A 30 t transfer cart has a welded frame with two lengthwise main girders. This beam crosses their ends and carries the deck's edge and the end panel. Measure sideways from the cart's centre line and down from the deck's underside.

- The girders butt against its inner face at 450 to each side. They are 152.4 wide and 355.6 deep, with their tops at the deck's underside.
- The end panel lies 101.6 beyond the girders' ends.
- The cart's corners are cut off: at the panel, room ends 1,346 from the centre line.
- Lamp fittings need the space from 165 down.
- A junction box hangs on the inner face by two M6 screws, 122 to each side and 76.2 down.
- A packing block may put 74 kN on the beam, up to 600 outside a girder's outer face.
- Indoor use; 20 a year.

The block bends the overhang with 74 kN x 0.6 m = 44.4 kN m. A closed box of 101.6 x 152.4 with 9.5 walls and rounded corners has a section modulus of about 162 cm³, so it sees 274 MPa. S355 takes that even without help from the deck plate.

The 101.6 side fills the gap between girders and panel, so both weld straight to it without packing. The 152.4 depth stays above the lamp's fittings.

It is standard section, sawn square to 2,680. That leaves 6 at each end for a thin closing cap inside the cut corners. The only other work is two M6 holes, drilled and tapped through the inner wall; 9.5 of steel is enough thread for a junction box.

The part in build123d (millimetres):

```python
"""End beam. z runs along it from the cart's centre line, x toward the girders and y up; the deck's underside lies at y = 76.2."""

from build123d import *

WALL = 9.525  # of the frame's box sections
BEAM_W = 101.6
BEAM_H = 152.4
END_BEAM_HALF = 1340
JUNCTION_SCREW = 122
BOTH = (1, -1)


def box_section(width, height, wall):
    with BuildSketch() as section:
        RectangleRounded(width, height, 2 * wall)
        RectangleRounded(width - 2 * wall, height - 2 * wall, wall, mode=Mode.SUBTRACT)
    return section.sketch


with BuildPart() as beam:
    extrude(box_section(BEAM_W, BEAM_H, WALL), amount=END_BEAM_HALF, both=True)
    with Locations(*[Location((BEAM_W / 2, 0, v * JUNCTION_SCREW), (0, 90, 0)) for v in BOTH]):
        Hole(3, 1.5 * WALL)  # M6 for a junction box

result = beam.part
```
